This closes a helicopter's mast and carries fittings for the upper rotor. Origin: mast axis, at the trunnion's top face; x is the teeter axis, y the blades.

- Trunnion: 116 mm along x and 110 mm along y, four M5 threads on a 96 mm circle at 45 degrees. The shaft's 30.3 mm bore ends flush with it.
- A 15 mm control rod slides through. Its seal, 23 x 5 mm, keeps rain out.
- Two crank brackets, feet 20 mm wide, each with one M8 screw, at x = ±58, z = 14. Each presses down with 2.8 kN and must not turn. At rest the crank's heel lies on this part at x = ±75, z = 16.
- Two M6 cable adjusters at x = ±98, pushed up with 1.3 kN.
- Two droop stops, 10 mm thick, on 6 mm pins at y = ±86, z = 9. They swing outward. At rest they hang down, and a heel on each bears up against this part at z = 2, just inboard of y = ±72, so that it cannot swing inward. A hand on a blade tip pushes one up with 3.5 kN.
- Below, the rocking hub reaches z = 0 at x = ±60 to ±74.

Quantity 3 a year.

All the fittings sit round one centre, so one plate of 7075 can carry them, milled from both sides. It is a 160 mm disc with four ears: two along x for the cable adjusters, two along y for the droop stops.

The hub rocks up to the trunnion's level, so only a 106 mm pad touches the trunnion. The rest of the plate starts 2 mm higher and stays clear. The plate is 14 mm thick above that. A 29.9 mm spigot, 12 mm deep, centres it in the shaft.

Grooves 20.1 mm wide and 2 mm deep hold the crank brackets square, so one screw each is enough. The y ears are slotted 10.4 mm wide and open outward for the stops to swing. Each pin is held in both cheeks, and at 3.5 kN its shear is 3,500 / (2 x 28) = 62 MPa. The pin holes are reamed 0.03 mm tight. The rod seal sits in a recess in the top.

The model, in FreeCAD:

```python
"""Top cap. Two ears hold the cable adjusters, two forked ones the droop stops."""

import math
import FreeCAD as App
import Part
from FreeCAD import Vector

TIGHT = 0.03
LEAD_IN = 0.5
CLEAR = {3: 3.4, 4: 4.5, 5: 5.5, 6: 6.6, 8: 9, 10: 11, 12: 13.5, 16: 17.5}
INNER_TUBE = (60.3, 15)  # the inner shaft is ground from this tube
INNER_BORE = INNER_TUBE[0] - 2 * INNER_TUBE[1]
CAP_PCD = 96
SCISSOR_HALF = 10
YAW_ROD = 15
ROD_SEAL = (15, 23, 5)
CRANK_X = 58
TOP_CAP = 16
CRANK_EYE = (40, 12)
DROOP_PIVOT = (86, 9)
DROOP_THICK = 10
EAR = 30


def bolt_circle(diameter, count, z, start=0):
    """Evenly spaced points at height z."""
    angles = [math.radians(start + 360 * k / count) for k in range(count)]
    return [Vector(diameter / 2 * math.cos(a), diameter / 2 * math.sin(a), z) for a in angles]


def disc(diameter, low, high):
    return Part.makeCylinder(diameter / 2, high - low, Vector(0, 0, low))


def block(xs, ys, zs, radius=0):
    """A box between the given limits, with its upright corners rounded."""
    box = Part.makeBox(xs[1] - xs[0], ys[1] - ys[0], zs[1] - zs[0], Vector(xs[0], ys[0], zs[0]))
    if radius:
        box = box.makeFillet(radius, [e for e in box.Edges if e.BoundBox.ZLength > 1])
    return box


def drilled(shape, points, diameter, depth, lead=0, direction=Vector(0, 0, -1)):
    """Holes into a face; lead chamfers their mouths."""
    for point in points:
        shape = shape.cut(Part.makeCylinder(diameter / 2, depth, point, direction))
        if lead:
            shape = shape.cut(Part.makeCone(diameter / 2 + lead, diameter / 2, lead, point, direction))
    return shape


EAR_X = CRANK_X + CRANK_EYE[0]
ear_end = EAR_X + 9
fork_end = DROOP_PIVOT[0] + 9

cap = disc(160, 2, TOP_CAP).multiFuse([
    block((-ear_end, ear_end), (-EAR / 2, EAR / 2), (2, TOP_CAP), 9),
    block((-EAR / 2, EAR / 2), (-fork_end, fork_end), (2, TOP_CAP), 3),
]).removeSplitter()
# upright edges where the ears meet the round plate
roots = [e for e in cap.Edges
         if e.BoundBox.ZLength > 1 and abs(math.hypot(e.CenterOfMass.x, e.CenterOfMass.y) - 80) < 0.01]
cap = cap.makeFillet(5.5, roots)
cap = cap.multiFuse([disc(CAP_PCD + 10, 0, 2), disc(INNER_BORE - 0.4, -12, 0)]).removeSplitter()

for side in (1, -1):
    cap = cap.cut(block((side * CRANK_X - SCISSOR_HALF - 0.05, side * CRANK_X + SCISSOR_HALF + 0.05), (-80, 80), (TOP_CAP - 2, TOP_CAP)))
    cap = cap.cut(block((-DROOP_THICK / 2 - 0.2, DROOP_THICK / 2 + 0.2), sorted((side * 72, side * 110)), (0, TOP_CAP), 5.1))
    cap = drilled(cap, [Vector(EAR / 2, side * DROOP_PIVOT[0], DROOP_PIVOT[1])], 6 - TIGHT, EAR, direction=Vector(-1, 0, 0))
cap = drilled(cap, [Vector(0, 0, TOP_CAP)], YAW_ROD + 0.2, TOP_CAP + 12)
cap = drilled(cap, [Vector(0, 0, TOP_CAP)], *ROD_SEAL[1:], LEAD_IN)
cap = drilled(cap, bolt_circle(2 * CRANK_X, 2, TOP_CAP), 8, TOP_CAP)
cap = drilled(cap, bolt_circle(2 * EAR_X, 2, TOP_CAP), 6, TOP_CAP)
cap = drilled(cap, bolt_circle(CAP_PCD, 4, TOP_CAP, 45), CLEAR[5], TOP_CAP)

result = cap.removeSplitter()
Part.show(result)
```
